- Connects the two cheeks of a robot's elbow fork to the forearm's twist drive.
- Datum: elbow axis and the inner face of the drive-side cheek.
- The cheeks are 82.5 mm apart and 38 wide. Their holes lie 40.5 mm from the axis: M4 screws at ±8, 4 mm dowels at ±15. The cheeks lean 38° to the rear of the forearm's direction.
- The forearm drive's output faces up, 45.5 mm below the elbow axis, 16 behind it and midway between the cheeks. It has a 16 mm spigot 1.5 high, six M3 threads on a 25 mm circle, and a cable bore in its centre.
- The upper arm's cover turns inside a radius of 34.7 mm. The elbow must fold 150° forward.
- A loom 4.9 mm wide comes from the drive-side cheek.
- Peak torque 70 N m, through that cheek only; 200 a year.

To fold 150°, the front of the elbow must stay empty, so the structure goes behind it. A bar 38 x 10 mm joins the leaning cheeks in the point of the elbow. From its middle a tongue 38 mm wide reaches forward under the turning cover, 0.8 mm clear, and stands on the forearm's output. Both are one piece of 6061-T6, as a joint between them would sit where the load is highest.

The torque enters at one end and twists the bar as far as the tongue. With the cable groove allowed for, 70 N m gives about 85 MPa of shear, against roughly 138 at yield.

A 16.02 mm pilot centres the output. All six M3 screws fit, with 5 mm under their heads. The ends have M4 threads and 3.98 mm reamed holes, into which the dowels are pressed.

The loom runs along the bar in a round groove 4 mm deep, turns in a well 9 mm wide in the tongue, and drops through an 8 mm hole into the drive.

The model, in build123d:

```python
"""Elbow bridge. Its bar joins the cheeks in the point of the elbow; a tongue reaches from there under the barrel, and stands on the forearm's output.
x points up and y to the rear; z runs along the elbow axis, from the inner face of the drive-side cheek."""

import math
from dataclasses import dataclass
from build123d import *

FOREARM_SET = 16
CUT = Mode.SUBTRACT
UP = (Align.CENTER, Align.CENTER, Align.MIN)
FAR = 400  # beyond any piece
FACING = {"+x": Rot(0, 90, 0), "-x": Rot(0, -90, 0), "+y": Rot(-90, 0, 0), "-y": Rot(90, 0, 0), "+z": Rot(0, 0, 0), "-z": Rot(180, 0, 0)}
FRONT_VIEW = Plane.YZ  # sketches in (y, z), extruded along x
PITCH = {1.6: 0.35, 2: 0.4, 2.5: 0.45, 3: 0.5, 4: 0.7, 5: 0.8, 6: 1, 8: 1.25, 12: 1.75}
CLEAR = {1.6: 1.8, 2: 2.2, 2.5: 2.9, 3: 3.4, 4: 4.5, 5: 5.5, 6: 6.6, 8: 9}
COUNTERBORE = {1.6: 3.5, 2: 4.3, 2.5: 5.1, 3: 6.5, 4: 8.2, 5: 10, 6: 11, 8: 15}
EASE = 0.3


def seat(x, y, z, facing="+z"):
    """A place on a face; its z points out of the material."""
    return Pos(x, y, z) * FACING[facing]


def circle_of(pcd, n, z=0, facing="+z", first=0):
    """n seats on a bolt circle about z."""
    return [Rot(0, 0, first + k * 360 / n) * seat(pcd / 2, 0, z, facing) for k in range(n)]


def shifted(seats, dz):
    return [at * Pos(0, 0, dz) for at in seats]


def disc(d, z0, z1, mode=Mode.ADD, at=(Location(),)):
    with Locations(*shifted(at, z0)):
        Cylinder(d / 2, z1 - z0, align=UP, mode=mode)


def block(x0, x1, y0, y1, z0, z1, mode=Mode.ADD, at=(Location(),)):
    with Locations(*[a * Pos((x0 + x1) / 2, (y0 + y1) / 2, (z0 + z1) / 2) for a in at]):
        Box(abs(x1 - x0), abs(y1 - y0), abs(z1 - z0), mode=mode)


def outline(points, radius=0):
    """A face through points (u, v) or (u, v, corner radius)."""
    with BuildSketch() as sketch:
        Polygon(*[p[:2] for p in points], align=None)
        for p in points:
            if r := p[2] if len(p) > 2 else radius:
                fillet(sketch.vertices().sort_by_distance((*p[:2], 0))[0], r)
    face = sketch.sketch.face()
    return face if face.normal_at().Z > 0 else -face


def oblong(length, width, u=0, v=0):
    with BuildSketch() as sketch:
        with Locations((u, v)):
            SlotOverall(length, width)
    return sketch.sketch.face()


def prism(face, a, b, mode=Mode.ADD, view=Plane.XY):
    """The face, laid in the view's plane and extruded from a to b along its normal."""
    extrude(view.offset(a) * face, amount=b - a, dir=view.z_dir, mode=mode)


def turned(profile, mode=Mode.ADD, at=(Location(),)):
    """A body of revolution about z through points (diameter, z)."""
    solid = Solid.revolve(Face(Wire.make_polygon([(d / 2, 0, z) for d, z in profile])), 360, Axis.Z)
    add([a * solid for a in at], mode=mode)


def tapped(seats, m, depth, blind=True):
    """Threaded holes; a blind one is drilled three pitches deeper."""
    core, end = m - PITCH[m], depth + 3 * PITCH[m]
    turned([(0, 0), (m, 0), (m, -depth), *([(core, -depth), (core, -end), (0, -end)] if blind else [(0, -depth)])], CUT, seats)


def counterbored(seats, m, depth, sink, hole=None):
    """Screw holes whose heads sit on the seats, sink below the face."""
    hole = hole or CLEAR[m]
    turned([(0, sink), (COUNTERBORE[m], sink), (COUNTERBORE[m], 0), (hole, 0), (hole, -depth), (0, -depth)], CUT, seats)


def reamed(seats, d, depth, through=False):
    """Holes for dowels and pilots, with a lead-in; one that goes through has it at the far end too."""
    far = [(d, EASE - depth), (d + 2 * EASE, -depth)] if through else [(d, -depth)]
    turned([(0, 0), (d + 2 * EASE, 0), (d, -EASE), *far, (0, -depth)], CUT, seats)


BEND = 3.1  # least radius of a cable, in diameters
ARM_LOOM = ((1.7, "red"), (1.5, "yellow"), (1.7, "black"))  # 48 V in two cores of 1 mm2, and the CAN pair
TRUNK = ((3, "blue"), (3.2, "red"), (3.2, "black"), (2.8, "yellow"), (1.7, "orange"))  # Ethernet; 48 V in two cores of 4 mm2; CAN and both stop loops; unswitched 48 V, 1 mm2


def breadth(cores):
    return sum(d for d, _ in cores)


@dataclass(frozen=True)
class Drive:
    ratio: int
    torque: tuple  # rated and peak at the output, N m: the gear's, or the motor's through it at 70 % if that is less; a motor peaks at three times its rating
    od: float
    roller: tuple  # crossed roller bearing: width, pitch circle, pilot, roller; steel of 1.4 or more stands between its raceways and every hole
    output: tuple  # bolt circle, thread, screws
    cup: tuple  # flexspline: pitch diameter, length up to the circular spline, boss, boss thickness, bore
    cup_screws: tuple  # bolt circle, thread, screws, length; in class 12.9 they hold 1.3 times the peak torque or more
    spline: tuple  # circular spline: outside, width, pilot
    bolts: tuple  # bolt circle, thread, screws, length, depth of their seats, kind
    ball: tuple  # rotor and idler bearings: bore, outside, width
    tube: tuple  # cable tube: outside, bore
    seal: tuple  # V-ring: lip, fitted width
    motor: tuple  # outside, stack, length over the windings, stator bore, rotor bore, N m
    winding: tuple  # N m an ampere, ohms between two leads, peak amperes in a phase, and in the bus
    leads: tuple  # the motor's phase leads, the hole for them, and the pitch of their contacts
    can: tuple  # motor housing: outside, bore at the rear, front wall
    plate: tuple  # end plate: floor, bore, brake length, room for the encoders
    plate_screws: tuple  # thread, length
    cap: tuple  # bolt circle, thread, screw length, board, room for its parts, lid
    bus: tuple  # the board's socket: ways, distance from the axis
    loom: tuple  # the cores that pass through

    z_spline = property(lambda d: d.roller[0] + d.cup[1])
    z_wall = property(lambda d: d.z_spline + d.spline[1])
    z_room = property(lambda d: d.z_wall + d.can[2])
    z_stack = property(lambda d: d.z_room + PLAY + (d.motor[2] - d.motor[1]) / 2)
    z_plate = property(lambda d: d.z_room + d.motor[2] + 2 * PLAY)
    z_floor = property(lambda d: d.z_plate + d.plate[0])
    z_balls = property(lambda d: (d.z_wall + LIP, d.z_floor - LIP - WAVE[0] - d.ball[2]))
    z_brake = property(lambda d: d.z_floor + d.plate[2])  # its back
    z_rings = property(lambda d: d.z_board - SENSOR_GAP - RINGS)
    z_board = property(lambda d: d.z_brake + d.plate[3])
    z_cap = property(lambda d: d.z_board + d.cap[3])
    z_loom = property(lambda d: d.z_cap + d.core / 2 + 0.8)  # where it lies over the board
    length = property(lambda d: d.z_cap + d.cap[4] + d.cap[5])
    span = property(lambda d: d.length + PLAY)  # between the cheeks of a fork
    z_ring = property(lambda d: (d.roller[0] - SPIGOT, d.z_spline))  # the link's ring
    gear_bore = property(lambda d: d.spline[2] + LOCATE)
    pilot_bore = property(lambda d: d.roller[2] + LOCATE)
    core = property(lambda d: max(size for size, _ in d.loom))
    loom_way = property(lambda d: breadth(d.loom) + 0.6)
    slot = property(lambda d: min(d.loom_way, d.output[0] / 2 - COUNTERBORE[d.output[1]] - 0.9))  # the loom's way between two of the output's screws
    loom_r = property(lambda d: d.can[0] / 2 + BEND * d.core - 0.5)  # where the loom turns, outside the housing
    notch = property(lambda d: d.loom_way + 2 * GROMMET)
    journal = property(lambda d: d.ball[0] + SNUG)
    ball_seat = property(lambda d: d.ball[1] - SNUG)  # of an idler
    ball_bed = property(lambda d: d.ball[1] + LOCATE)  # of a rotor bearing, whose inner ring is the tight one
    flat = property(lambda d: d.ball[0] / 2 - FLAT)
    z_flats = property(lambda d: ((d.z_spline, d.z_wall), (d.z_floor, d.z_brake + MOTOR_HUB[0])))
    lead_r = property(lambda d: (d.plate[1] - d.leads[1]) / 2 - 0.5)  # where the motor leads pass
    lining = property(lambda d: 2 * d.lead_r - d.leads[1] - 1)  # the brake's disc
    plug_y = property(lambda d: d.lead_r - 0.5)
    plug = property(lambda d: (d.leads[2] + 4.2, d.leads[2] / 2 + 0.5))  # half its length and width


PLAY, LIP, SPIGOT = 0.5, 1, 1.5
RINGS, SENSOR_GAP = 2.5, 1.6
TIGHT = 0.02
LOCATE = 0.02
SNUG = 0.01  # interference of a ball bearing's seats (k5, N7)
FLAT = 0.35  # ground on each end of a rotor shaft, to drive the wave generator and the brake disc, which retaining compound keeps on
WAVE = (1, 1.8, 0.2, 0.1)  # wave spring: fitted and free height, strip, and how far it is drawn into its seats
MOTOR_HUB = (-1, 0.8)
GROMMET = 1
DRIVE = {
    14: Drive(100, (14, 36), 54, (8, 34.4, 16, 2.5), (25, 3, 6), (35.6, 17, 23, 3, 11), (17, 4, 6, 8), (50, 6, 38), (44, 3, 6, 35, PLAY, "Countersunk screw"), (12, 18, 4), (8, 6), (14, 4.5),
              (50, 7, 12, 35, 26, 0.21), (0.13, 2.6, 4, 3), (1.7, 5, 2.5), (54, 51, 5), (2.5, 41, 7, 5), (2, 5), (45.5, 2, 10, 1, 3.5, 2), (6, 15.25), ARM_LOOM),
    17: Drive(100, (31, 70), 64, (9, 43.4, 20, 3), (32, 4, 6), (43.2, 20, 27.2, 3.5, 11), (19, 5, 6, 10), (60, 6.5, 48), (54, 3, 8, 40, PLAY, "Countersunk screw"), (12, 18, 4), (8, 6), (14, 4.5),
              (60, 10, 18, 42, 32, 0.45), (0.13, 1, 8, 6), (2.1, 6, 3), (64, 61, 5.5), (2.5, 50, 8, 5), (2, 5), (55, 2, 10, 1, 3.5, 2), (8, 19.5), ARM_LOOM),
    20: Drive(120, (63, 113), 74, (10, 51.4, 26, 3), (39, 5, 6), (50.8, 21.5, 32, 4, 16), (24, 5, 8, 12), (70, 7.5, 56), (62, 3, 12, 45, PLAY, "Countersunk screw"), (15, 24, 5), (10, 8), (17, 4.5),
              (70, 10, 18, 50, 40, 0.75), (0.13, 0.6, 10.5, 7.5), (2.1, 6, 3), (74, 71, 6.5), (2.5, 58, 9, 5.4), (2, 6), (64, 2.5, 12, 1.6, 3.5, 2), (10, 23.25), ARM_LOOM),
    32: Drive(160, (212, 484), 116, (13, 79, 46, 5), (62, 6, 8), (81.3, 24, 52, 6, 26), (40, 8, 8, 16), (110, 14, 91), (100, 5, 12, 50, 8.5, "Cap screw"), (25, 37, 7), (19.5, 17), (28, 6),
              (85, 18, 27, 62, 51, 1.9), (0.17, 0.37, 26, 12), (2.7, 7, 3.5), (92, 87, 8), (3, 72, 9, 5.4), (3, 8), (78.5, 3, 16, 1.6, 4.5, 2.5), (12, 30.25), TRUNK),
}


def output_seats(n, z=0, facing="-z"):
    pcd, _, count = DRIVE[n].output
    return circle_of(pcd, count, z, facing, 180 / count)


BRIDGE_WAY = 4
GROOVE_LINE = 2.2


@dataclass(frozen=True)
class Fork:
    """Two cheeks on a bridge, which lies toward -x of the drive. Two dowels locate each cheek and take its torque; two screws hold it on."""
    size: int
    thick: float
    radius: float
    reach: tuple  # the bridge's near and far face
    sides: tuple  # the cheek's edges there
    screws: tuple  # thread, length, distance from the middle
    dowels: tuple  # diameter, length, distance from the middle
    output: tuple  # kind and length of the screws in the output
    cover: tuple = ()  # thread and length of the cover's screws, and their circle
    stagger: float = 0  # of the screws toward the drive, and of the dowels away from it
    groove: float = 0  # depth of the loom's way in the drive cheek, if it is no slot
    lean: float = 0  # of the fork, against the axis of the drive that hangs under it
    set_back: float = 0  # of that axis

    def foot_seats(self, z, facing):
        return [seat(self.stagger - sum(self.reach) / 2, sum(self.sides) / 2 + s * self.screws[2], z, facing) for s in (-1, 1)]

    def dowel_seats(self, z, facing):
        return [seat(-self.stagger - sum(self.reach) / 2, sum(self.sides) / 2 + s * self.dowels[2], z, facing) for s in (-1, 1)]

    @property
    def dowel_depth(self):
        return self.dowels[1] - self.thick + PLAY

    @property
    def loom_turn(self):
        """Where the loom leaves the cheek's slot for the bridge's groove."""
        return Vector(-self.reach[0] - GROOVE_LINE, sum(self.sides) / 2)

    @property
    def clock(self):
        """The output is turned so that the cable way points there, between its screws."""
        return Rot(0, 0, math.degrees(math.atan(self.loom_turn.Y / self.loom_turn.X)))

    def head_seats(self):
        return [self.clock * s for s in output_seats(self.size, -self.thick)]

    def cover_seats(self, z, facing):
        return [self.clock * Rot(0, 0, a) * seat(self.cover[2] / 2, 0, z, facing) for a in (60, -60)] if self.cover else []


def bridge_ends(f, at=Location()):
    for z, facing in ((0, "-z"), (DRIVE[f.size].span, "+z")):
        tapped([at * s for s in f.foot_seats(z, facing)], f.screws[0], f.screws[1] - f.thick + 1.5)
        reamed([at * s for s in f.dowel_seats(z, facing)], f.dowels[0] - TIGHT, f.dowel_depth + 1.5)


def twist_frame(f):
    """The output face of the drive that hangs under a fork's bridge; its z points away from the fork."""
    return Rot(0, 0, f.lean) * Plane((-f.reach[1], sum(f.sides) / 2 + f.set_back, DRIVE[f.size].span / 2), (0, 0, 1), (-1, 0, 0)).location


def twist_seats(f, n, grip):
    """Those of the output's holes whose heads the bridge is wide enough for."""
    room = (f.sides[1] - f.sides[0] - COUNTERBORE[DRIVE[n].output[1]]) / 2
    return [twist_frame(f) * s for s in output_seats(n, -grip) if abs(s.position.Y) < room]


CORNER = 5.2  # inside corners, for a 10 mm end mill


class HousedDrive(Drive):
    """A bought actuator in a drum of its link. Its output flange and its idler's stub are those of size 14."""
    length = 53.5


DRIVE[11] = HousedDrive(**vars(DRIVE[14]) | {"torque": (8.9, 11), "od": 47})  # the wrist roll
ELBOW_FORK = Fork(17, 5, 22, (35.5, 45.5), (-19, 19), (4, 12, 8), (4, 12, 15), ("Countersunk screw", 12), (2.5, 6, 30), lean=38, set_back=FOREARM_SET)
GRIP = {"shoulder": 7, "elbow": 5, "wrist": 3.2}  # of the screws in each bridge
ELBOW_TONGUE, ELBOW_WELL = 38, (9, 38)  # width of the bridge's tongue; width of the loom's well in it, and its floor below the elbow axis

f, d, span = ELBOW_FORK, DRIVE[14], DRIVE[17].span
(near, far), leant = f.reach, Rot(0, 0, -f.lean)
bar = [tuple((leant * Pos(-r, t)).position)[:2] for r, t in ((far, f.sides[0]), (far, f.sides[1]), (near, f.sides[1]), (near, f.sides[0]))]
front, rear, under = f.set_back - ELBOW_TONGUE / 2, f.set_back + ELBOW_TONGUE / 2, [leant * twist_frame(f)]
with BuildPart() as part:
    prism(outline(bar), 0, span)
    prism(outline([(-far, front), (-far, rear), *bar[1:3], (-near, near * math.tan(math.radians(f.lean / 2)), CORNER), (-near, front)]), (span - ELBOW_TONGUE) / 2, (span + ELBOW_TONGUE) / 2)
    block(-FAR, -far, -FAR, FAR, 0, span, CUT)
    reamed(under, d.pilot_bore, SPIGOT + PLAY)
    disc(d.tube[0], -far, 0, CUT, under)
    disc(2 * CORNER, 0, span, CUT, [leant * Pos(CORNER - near - BRIDGE_WAY, 0, 0)])  # cable way
    prism(oblong(2 * ELBOW_WELL[0] + 4, ELBOW_WELL[0], f.set_back + 6, span / 2), -ELBOW_WELL[1], 0, CUT, FRONT_VIEW)
    counterbored([leant * s for s in twist_seats(f, 14, GRIP["elbow"])], d.output[1], GRIP["elbow"], far)
    bridge_ends(f, leant)

result = part.part
```
